Gloved hands open this lid, without tools, to change a battery that sits inside the track loop of a field robot; the lid is hosed down and hit by stones, and 120 are needed a year. It closes a case with a 167 x 107 mm rim over a foam gasket 1.5 mm thick that must be squeezed to 1 mm, and the case has M4 threads at ±77 and ±47 mm from its centre for waisted thumb screws with 4 mm high heads, which must stay in the lid when undone. A wheel of 94 mm radius turns about an axle 185 mm ahead of the case's centre and 6 mm below it, and a flipper passes 14 mm outside the rim, screw heads included.

Gasket, lid and screw heads have 14 mm. A 6 mm plate uses 1 + 6 + 4 = 11 and leaves 3 mm to the flipper. I mill it from 6061 plate, which resists stones and needs no mould.

Under each screw an 8 mm stop stands 1 mm proud, so the foam is squeezed by a third however hard the screw is turned. The top 2 mm of each hole is threaded M4 and the rest is 4.5 mm clear: the screw's waist hangs loose in the hole, and its thread can't fall back through.

Pockets 4 mm deep leave a 2 mm skin and take out about 115 g. One is a groove 16 mm wide for the fingers. The front edge follows the wheel at a radius of 101 mm, struck level with the case's centre. As the axle lies 6 mm lower, 7 mm stay free at mid-height but only 4 mm at the lower front corner; the wheel still turns clear.

The model, in OpenSCAD:

```openscad
// Battery lid. Its front edge follows the front wheel.

$fn = 96;
eps = 0.01;

function corners(x, y) = [[x, y], [-x, y], [-x, -y], [x, -y]];

CLEAR = 4.5;  // M4
WHEELBASE = 580;
WHEEL_R = 94;
GASKET_T = 1;
STOP_D = 8;  // M4
CASE_Y = 395;
CASE_L = 166;
CASE_H = 106;
LID_SCREWS = corners(77, 47);
LID_T = 6;
LID_THREAD = 2;
POCKET = 4;

module rounded_rectangle(x, y, r) {
    offset(r = r)
        square([x - 2 * r, y - 2 * r], center = true);
}

module outline() {
    offset(r = 3) offset(delta = -3)
        difference() {
            translate([-CASE_L / 2, -CASE_H / 2])
                square([CASE_L + 24, CASE_H]);
            translate([WHEELBASE - CASE_Y, 0])
                circle(WHEEL_R + 7, $fn = 480);
        }
}

module pockets() {
    translate([-48, 0])
        rounded_rectangle(16, 88, 6);  // finger groove
    translate([-69, 0])
        rounded_rectangle(14, 48, 6);
    translate([18, 0])
        rounded_rectangle(100, 88, 8);
}

module lid() {
    difference() {
        union() {
            linear_extrude(LID_T)
                outline();
            for (p = LID_SCREWS)
                translate([p[0], p[1], -GASKET_T])
                    cylinder(d = STOP_D, h = GASKET_T + 1);
        }

        translate([0, 0, LID_T - POCKET])
            linear_extrude(POCKET + eps)
                pockets();

        for (p = LID_SCREWS)
            translate([p[0], p[1], 0]) {
                // keeps the waisted screws in the lid
                translate([0, 0, LID_T - LID_THREAD - 1])
                    cylinder(d = 4, h = LID_THREAD + 1 + eps);
                translate([0, 0, -GASKET_T - eps])
                    cylinder(d = CLEAR, h = GASKET_T + LID_T - LID_THREAD + eps);
            }
    }
}

lid();
```
